Design the top plate of a small tracked robot. It carries the customer's equipment, 100 N in all, placed anywhere.

Datum: chassis centre, x across, y rearward.
- Supports: flat brackets with M5 threads at x ±190.5, y −187.5, −162.5, 137.5 and 162.5. Nothing may stand above the top face there.
- Round 90 mm units at (±177.5, −251), open to the corners, and at (0, 253.5).
- A 120 mm unit at (0, 0).
- M6 bolts: 23 × 21 mm (x × y) about (±104, −250.5); 21 × 23 about (0, 182).
- M3 screws: 22 × 32 about (±171, 206); 32 × 22 about (15, −136).

Tracks run 4.5 mm below the underside, outward from x ±221. A stop button below ends at y 294.7, and the plate must meet a wall before it does. Wet, gritty use. 150 a year.

The plate spans 381 mm between screw rows and has large openings, so stiffness sets the thickness. With 100 N in the middle, 6 mm phenolic laminate sags about 2.4 mm; 4 mm would sag 8. With all of it between the 120 mm opening and the rear seat, where a strip only 148 mm wide carries it, 6 mm sags about 6 mm and 4 mm would sag 21. The laminate stands water without a coating, and routing from sheet cuts outline, seats and holes in one set-up with no tooling.

The width of 444 mm covers the brackets and stops 1 mm over the tracks. The rear edge at y 300 lies 5 mm beyond the stop button.

Each front seat grips its unit round about 200°, open at the corner. The rear seat has a 48 mm mouth, narrower than the unit, so the unit cannot slip out backward. Where seats meet the edge, the tips are rounded to 3 mm so they do not chip.

The seats measure 90.5 mm and the middle opening 120.5 mm, which gives each unit 0.5 mm of play in diameter. At 90 and 120 mm, the same as their units, there would be none, and the units would jam. The front seats still hold their units, as the gap between their rounded tips is 88.5 mm. The belly plate has 90 mm seats for the same three units; its designer is asked to open them to 90.5 mm too.

The M5 holes have recesses 11.5 mm wide and 3 mm deep. They hide a 2.75 mm button head and leave 3 mm of laminate under it.

CAD program (FreeCAD, mm):

```python
"""Deck."""

import math

import FreeCAD as App
import Part
from FreeCAD import Vector

CLEAR = {3: 3.4, 4: 4.5, 5: 5.5, 6: 6.6}
SIDES = {"left": 1, "right": -1}
DECK_T = 6
DECK_W = 444
DECK_FRONT = -293
DECK_REAR = 300
DECK_R = 42
OPENING_D, SEAT_D, TIP_R = 120.5, 90.5, 3  # 0.5 of play for the 120 and 90 mm units
FRONT_SEAT, REAR_SEAT_Y, REAR_MOUTH = (177.5, -251), 253.5, 48
MOUNT_D, MOUNT_HOLES, FRONT_MOUNT, REAR_MOUNT_Y = 6.5, (23, 21), (104, -250.5), 182
FINE_D, FINE_HOLES, REAR_FINE, FRONT_FINE = 3.4, (32, 22), (171, 206), (15, -136)
DECK_SCREW_X, DECK_SCREW_PITCH, BRACKET_Y = 190.5, 25, (-175, 150)
DECK_RECESS_D, DECK_RECESS = 11.5, 3
BRACKET_BOLT_Y = [y + k * DECK_SCREW_PITCH / 2 for y in BRACKET_Y for k in (-1, 1)]


def grid(x, y, across, along):
    """The four corners of a hole pattern about (x, y)."""
    return [(x + i * across / 2, y + j * along / 2) for i, j in ((-1, -1), (1, -1), (1, 1), (-1, 1))]


DECK_SCREWS = [(s * DECK_SCREW_X, y) for s in SIDES.values() for y in BRACKET_BOLT_Y]
MOUNTS = [*(p for s in SIDES.values() for p in grid(s * FRONT_MOUNT[0], FRONT_MOUNT[1], *MOUNT_HOLES)), *grid(0, REAR_MOUNT_Y, *MOUNT_HOLES[::-1])]
FINES = [*(p for s in SIDES.values() for p in grid(s * REAR_FINE[0], REAR_FINE[1], *FINE_HOLES[::-1])), *grid(*FRONT_FINE, *FINE_HOLES)]


def line(start, end):
    return Part.LineSegment(start, end).toShape()


def corner_arc(center, radius, start, end):
    """The shorter arc about center from start to end."""
    toward = (start + end) * 0.5 - center
    middle = center + toward * (radius / toward.Length)
    return Part.Arc(start, middle, end).toShape()


def seated_outline(width, front, rear, radius):
    """A plate with round rear corners and the seats of the three smaller round units."""
    seat_r = SEAT_D / 2
    reach = seat_r + TIP_R  # from a seat's centre to the centre of a tip's rounding
    rear_seat = Vector(0, REAR_SEAT_Y, 0)
    halves, front_ends, rear_ends = [], [], []
    for s in SIDES.values():
        seat = Vector(s * FRONT_SEAT[0], FRONT_SEAT[1], 0)

        # centres of the roundings
        y = front + TIP_R
        front_tip = Vector(s * (FRONT_SEAT[0] - math.sqrt(reach**2 - (y - seat.y) ** 2)), y, 0)
        x = width / 2 - TIP_R
        side_tip = Vector(s * x, seat.y + math.sqrt(reach**2 - (x - FRONT_SEAT[0]) ** 2), 0)
        corner = Vector(s * (width / 2 - radius), rear - radius, 0)
        x = REAR_MOUTH / 2 + TIP_R
        mouth_outer = Vector(s * x, rear - TIP_R, 0)
        mouth_inner = Vector(s * x, REAR_SEAT_Y + math.sqrt(reach**2 - x**2), 0)

        # ends of the lines and arcs, from the front edge round to the rear seat
        p1 = Vector(front_tip.x, front, 0)
        p2 = seat + (front_tip - seat) * (seat_r / reach)
        p3 = seat + (side_tip - seat) * (seat_r / reach)
        p4 = Vector(s * width / 2, side_tip.y, 0)
        p5 = Vector(s * width / 2, corner.y, 0)
        p6 = Vector(corner.x, rear, 0)
        p7 = Vector(mouth_outer.x, rear, 0)
        p8 = Vector(s * REAR_MOUTH / 2, mouth_outer.y, 0)
        p9 = Vector(s * REAR_MOUTH / 2, mouth_inner.y, 0)
        p10 = rear_seat + (mouth_inner - rear_seat) * (seat_r / reach)

        seat_middle = seat + Vector(-s, 1, 0) * (seat_r / math.sqrt(2))
        halves.append([
            corner_arc(front_tip, TIP_R, p1, p2),
            Part.Arc(p2, seat_middle, p3).toShape(),
            corner_arc(side_tip, TIP_R, p3, p4),
            line(p4, p5),
            corner_arc(corner, radius, p5, p6),
            line(p6, p7),
            corner_arc(mouth_outer, TIP_R, p7, p8),
            line(p8, p9),
            corner_arc(mouth_inner, TIP_R, p9, p10),
        ])
        front_ends.append(p1)
        rear_ends.append(p10)
    rear_arc = Part.Arc(rear_ends[0], rear_seat - Vector(0, seat_r, 0), rear_ends[1]).toShape()
    front_line = line(front_ends[1], front_ends[0])
    return Part.Face(Part.Wire([*halves[0], rear_arc, *halves[1][::-1], front_line]))


def hole(x, y, diameter):
    """A cutter right through the deck."""
    return Part.makeCylinder(diameter / 2, DECK_T + 2, Vector(x, y, -1))


deck = seated_outline(DECK_W, DECK_FRONT, DECK_REAR, DECK_R).extrude(Vector(0, 0, DECK_T))

cutters = [hole(0, 0, OPENING_D)]
for x, y in DECK_SCREWS:
    cutters.append(hole(x, y, CLEAR[5]))
    cutters.append(Part.makeCylinder(DECK_RECESS_D / 2, DECK_RECESS + 1, Vector(x, y, DECK_T - DECK_RECESS)))
cutters += [hole(x, y, MOUNT_D) for x, y in MOUNTS]
cutters += [hole(x, y, FINE_D) for x, y in FINES]

result = deck.cut(cutters).removeSplitter()
Part.show(result)
```
